- 400 a year are needed to cover the rear bay of a benchtop instrument, which holds a pump and mains wiring. Liquid spilt on top must stay out.
- Datum (x, y, z): cabinet centre, front face, bench.
- Side panels: inner faces at x ±143.5, top at z 310. Rear wall: inner face at y 638.5.
- The side panels' rear flanges reach inward to x ±123.
- In front lies a deck at z 286, with a kerb at y 408.5 to 410 that rises to z 306.
- The open lid stands upright and reaches back to y 400.5.
- An exhaust grommet in the left panel reaches back to y 434 and up to z 295. A hose inside reaches z 301.5.
- Screws enter through the rear wall at x ±90, z 298, and through each side at y 444, z 298.
- People touch its edges; the shop's deburring drum is too small for it.

The front edge has to shed water. Its lip comes down at y 404 to 0.5 mm above the deck, 3 mm ahead of the kerb, so liquid that runs over this edge lands in front of the kerb and not in the bay. The open lid still clears the lip by 3.5 mm.

The hood is 1.5 mm DC01 steel, laser cut, folded on four sides and powder-coated. Its top lies level with the side panels at z 310, and its underside clears the hose by 7 mm.

Side and rear lips are 22 mm deep. They carry press-in nuts 12 mm below the top, so every screw goes in from outside. The side lips begin at y 435, because further forward the left one would meet the exhaust grommet. The rear lip ends at x ±121, 2 mm short of the side panels' flanges.

Folded sheet alone would let spills into the bay. The top and side lips stop at y 634.5 in the rear corners, clear of the bends there, which leaves a slot 2.5 mm wide and about 22 mm long before each side panel's 1.5 mm flange; at y 433 to 435 a notch of 2 by 4 mm, which frees the side lip's bend, is open at each side, and dry seams along the sides and rear wall would seep. So the hood is sealed at assembly, once the side panels are on. A bead of non-sag, neutral-cure silicone runs along both side seams and along the rear wall from corner to corner, over the side panels' flanges, and fills all four openings. Along the lips it lies in the 3 mm groove that the rounded folds leave; at the corners it spans the 2.5 mm slots. It needs a day to cure, and is cut and renewed whenever the hood or a side panel comes off.

Brushing the flat blank breaks the exposed edges by 0.3 mm, which the drum could not do at this size.

CAD program (build123d, mm):

```python
"""Hood."""

from build123d import *

WIDTH, DEPTH, HEIGHT = 290, 640, 310
SHEET = 1.5
BEND_R = 1.5
SETBACK = SHEET + BEND_R
EDGE_BREAK = 0.3  # on the cut edges of the outer panels
OUTER, INNER = WIDTH / 2, WIDTH / 2 - SHEET
FOOT_H = 22
SOLE = FOOT_H + SHEET
CHIN = 63
DECK = 286
CHIN_Y = CHIN - SOLE
HOOD_Y = 404
WALL_Y = 410
BACK_Y = DEPTH - SHEET
FLANGE = 22
DECK_FOLD = 28
KERB_SCREW_Z = DECK + 11
SIDE_SCREWS, SIDE_SCREW_Z, HOOD_SCREW = (119, 299), 274, (444, 298)
CLEAR = {2: 2.4, 3: 3.4, 4: 4.5, 5: 5.5, 6: 6.6}
CLINCH = {3: (4.2, 6.3, 1.5), 4: (5.4, 7.9, 2), 5: (6.4, 8.7, 2)}  # hole, body, height
AXIS_Y = 213
SEAT_Z = 168
PORT_Z = 79
BRACKET_Z = -79.5
BRACKET_X = 34.5
EXHAUST_Y = 423
VALVE_Z = SEAT_Z + PORT_Z
VALVE_SCREWS = (-22, 52)
UP, DOWN, FRONT, BACK, LEFT, RIGHT = (0, 0, 1), (0, 0, -1), (0, -1, 0), (0, 1, 0), (-1, 0, 0), (1, 0, 0)


def at(x, y, z, way=UP):
    """A place whose z points that way."""
    return Location(Plane((x, y, z), (0, 1, 0) if way[0] else (1, 0, 0), way))


AXIS = Pos(0, AXIS_Y, SEAT_Z)
FIXINGS = [
    *[("Chassis", "Console", at(x, CHIN_Y + 13, FOOT_H, DOWN)) for x in (-60, 60)],
    *[("Chassis", "Bulkhead", at(x, WALL_Y + 12, FOOT_H, DOWN)) for x in (-60, 60)],
    *[("Console", "Bulkhead", at(x, WALL_Y - SHEET, KERB_SCREW_Z, FRONT)) for x in (-60, 100)],
    *[("Vacuum valve", "Bulkhead", at(x, WALL_Y + 2 * SHEET, VALVE_Z, BACK)) for x in VALVE_SCREWS],
    *[("Chassis", "Hood", at(x, DEPTH, HOOD_SCREW[1], BACK)) for x in (-90, 90)],
]
for side, s in (("Left side", -1), ("Right side", 1)):
    FIXINGS += [("Chassis", side, at(s * 133, y, FOOT_H, DOWN)) for y in (110, 500)]
    FIXINGS += [("Chassis", side, at(s * 133, DEPTH, z, BACK)) for z in (70, 270)]
    FIXINGS += [(side, "Console", at(s * OUTER, y, SIDE_SCREW_Z, (s, 0, 0))) for y in SIDE_SCREWS]
    FIXINGS += [(side, "Hood", at(s * OUTER, *HOOD_SCREW, (s, 0, 0)))]
EARTHS = [("Chassis", at(-45, BACK_Y, 60, FRONT)), ("Chassis", at(-15, BACK_Y, 60, FRONT)), ("Chassis", at(45, 330, SOLE)),
          ("Motor bracket", AXIS * at(BRACKET_X, 0, BRACKET_Z + 14, RIGHT) * Rot(Z=-90)), ("Console", at(INNER - SHEET, 385, DECK - DECK_FOLD / 2, LEFT))]


def block(xs, ys, zs):
    """A box between two x, two y and two z."""
    return Solid.make_box(*(abs(b - a) for a, b in (xs, ys, zs)), Plane([min(v) for v in (xs, ys, zs)]))


def folded(plane, corners, start, end, t=SHEET):
    """Sheet folded through these corners of one face, the metal on their left, from start to end along the plane's normal."""
    points = [Vector(p) for p in corners]
    left = [Vector(a.Y - b.Y, b.X - a.X).normalized() for a, b in zip(points, points[1:])]
    pairs = list(zip(left[:1] + left, left + left[-1:]))
    behind = [p + (m + n) * t / (1 + m.dot(n)) for p, (m, n) in zip(points, pairs)]
    with BuildPart() as sheet:
        with BuildSketch(plane.offset(start)) as section:
            Polygon(*points, *behind[::-1], align=None)
            for p, q, (m, n) in list(zip(points, behind, pairs))[1:-1]:
                for corner, radius in zip((p, q) if m.cross(n).Z > 0 else (q, p), (2 * t, t)):
                    fillet(section.vertices().sort_by_distance(corner)[0], radius)
        extrude(amount=end - start, dir=plane.z_dir)
    return sheet.part


def brushed(sheet, edge, back=DEPTH + 1):
    """A sheet piece with its cut edges broken as far as y = back. The notches between bends stay square."""
    cut = sheet.faces().filter_by(lambda face: 2 * face.area / sum(e.length for e in face.edges()) < SHEET + 0.01)
    broad = set((sheet.faces() - cut).edges())
    return chamfer([e for e in cut.edges() if e in broad and e.length > 2 * SETBACK and e.center().Y < back], edge) if edge else sheet


def punch(d, places, reach=8):
    """Cuts round holes through the sheet at these places."""
    if places:
        with Locations(*places):
            Cylinder(d / 2, reach, mode=Mode.SUBTRACT)


def fixing_holes(name):
    punch(CLEAR[4], [place for outer, _, place in FIXINGS if outer == name])
    punch(CLINCH[4][0], [place for _, inner, place in FIXINGS if inner == name])
    punch(4, [place for piece, place in EARTHS if piece == name])


edge = EDGE_BREAK

low, step = HEIGHT - FLANGE, EXHAUST_Y + 12
# The openings beside the bends and the seams are filled with silicone once the side panels are on
with BuildPart() as hood:
    add(folded(Plane.YZ, [(step - 2, HEIGHT), (HOOD_Y, HEIGHT), (HOOD_Y, DECK + 0.5)], 0.2 - INNER, INNER - 0.2))
    add(block((4 - INNER, INNER - 4), (step - 2, step), (HEIGHT - SHEET, HEIGHT)))
    add(folded(Plane.XZ, [(INNER, low), (INNER, HEIGHT), (-INNER, HEIGHT), (-INNER, low)], SETBACK + 1 - BACK_Y, -step))
    add(folded(Plane.YZ, [(BACK_Y, low), (BACK_Y, HEIGHT), (step, HEIGHT)], -121, 121))
    fixing_holes("Hood")

result = brushed(hood.part, edge)
```
